In a micro servo this compound gear makes the last step before the output gear, and so carries the highest load of any gear on a pin. Heights count from its lower face.

- It runs free, greased, on a fixed 1 mm pin. A hub lies 0.02 mm below it; the ceiling is at 3.6 mm.
- It is driven at 3.33:1 by a 12-tooth pinion, module 0.15, shift +0.3, 3.9 mm away, with teeth up to 1.1 mm.
- It drives a 33-tooth gear, module 0.2, shift -0.3, 4.5 mm away on the other side, at 2.75:1, face from 1.25 to 3.45 mm.
- The pressure angle is 25° throughout.
- A 2.5 mm shaft stands on the output's axis, level with the lower mesh.
- Stall torque here is 0.114 N m, either way.
- Hobs in the shop start at module 0.3.

The ratios fix the teeth: a 40-tooth wheel below and a 12-tooth pinion above. Both go into one moulding of 16MnCr5 powder, since neither module can be hobbed here and a joint between them would have to carry the full 0.114 N m.

That torque puts 95 N on the pinion's 1.2 mm pitch radius. Over the full 2.2 mm face its flanks see about 2,150 MPa, and the wheel's about 2,170 before friction, so the gear is case-hardened to 60 HRC, which bears 2,400.

The wheel is 1.1 mm wide, as far as its driver's teeth reach. Its negative shift keeps the tips at R3.11, 0.14 mm clear of the neighbouring shaft. The bore is 1.01 mm and leaves 0.5 mm of steel under the pinion's roots. A short hub carries the length to 3.58 mm, 0.02 mm under the ceiling; both ends are ground to set that play.

CAD program (CadQuery, mm):

```python
"""Fourth gear."""

import math
import cadquery as cq

MESHES = [(0.15, 13, 39), (0.15, 12, 40), (0.15, 13, 39), (0.15, 12, 40), (0.2, 12, 33)]  # module, pinion, wheel, from the motor on
PRESSURE_ANGLE = 25
SHIFT = 0.3  # plus on pinions, minus on wheels
PINION_ADDENDUM = 0.95  # in modules; leaves a tip land of over a third of the module
BACKLASH = [0.03, 0.02, 0.02, 0.015, 0.025]  # of each mesh, all taken off the wheel's teeth; the last includes room for the output gear's nickel
FACES = [0.4, 0.4, 0.45, 1.1, 2.2]  # wheels 1 to 4 and the output gear
WHEEL_GAP = 0.15
END_PLAY = 0.02  # at each ground end of a compound gear
HUB_D = 1.5
PIN_B = (1, 9)  # diameter, length; carries the last mesh
PIN_PLAY = 0.01  # in the gears and in the top case, which lifts off and leaves the pins standing
BORE_LEAD_IN = 0.05


def polar(radius, degrees):
    return radius * math.cos(math.radians(degrees)), radius * math.sin(math.radians(degrees))


def teeth(module, count, shift, addendum=1, thinning=0, phase=0):
    """Outline of an involute spur gear with one tooth at the angle phase."""
    angle = math.radians(PRESSURE_ANGLE)
    pitch_r = module * count / 2
    base_r = pitch_r * math.cos(angle)
    tip_r = pitch_r + module * (addendum + shift)
    root_r = pitch_r - module * (1.25 - shift)
    foot_r = max(base_r, root_r + 0.2 * module)
    mid_r = (foot_r + tip_r) / 2

    def half(r):
        roll = math.acos(min(base_r / r, 1))
        at_pitch = (math.pi / 2 + 2 * shift * math.tan(angle) - thinning / module) / count
        return math.degrees(at_pitch + math.tan(angle) - angle - math.tan(roll) + roll)

    step = 360 / count
    outline = cq.Workplane("XY").moveTo(*polar(foot_r, phase - half(foot_r)))
    for k in range(count):
        mid = phase + step * k
        outline = (
            outline
            .threePointArc(polar(mid_r, mid - half(mid_r)), polar(tip_r, mid - half(tip_r)))
            .threePointArc(polar(tip_r, mid), polar(tip_r, mid + half(tip_r)))
            .threePointArc(polar(mid_r, mid + half(mid_r)), polar(foot_r, mid + half(foot_r)))
            .threePointArc(polar(root_r, mid + step / 2), polar(foot_r, mid + step - half(foot_r)))
        )
    return outline.close()


def pinion(mesh):
    """With a tooth toward +x."""
    module, count, _ = MESHES[mesh]
    return teeth(module, count, SHIFT, PINION_ADDENDUM)


def wheel(mesh):
    """With a gap toward -x."""
    module, _, count = MESHES[mesh]
    return teeth(module, count, -SHIFT, thinning=BACKLASH[mesh], phase=180 + 180 / count)


stage = 3

bore = PIN_B[0] + PIN_PLAY
pinion_top = FACES[stage] + WHEEL_GAP + FACES[stage + 1]
hub = cq.Workplane("XY").circle(HUB_D / 2).extrude(pinion_top + WHEEL_GAP - END_PLAY)

result = (
    wheel(stage).extrude(FACES[stage])
    .union(pinion(stage + 1).extrude(pinion_top))
    .union(hub)
    .faces("<Z").workplane(origin=(0, 0, 0))
    .cskHole(bore, bore + 2 * BORE_LEAD_IN, 90)
)
```
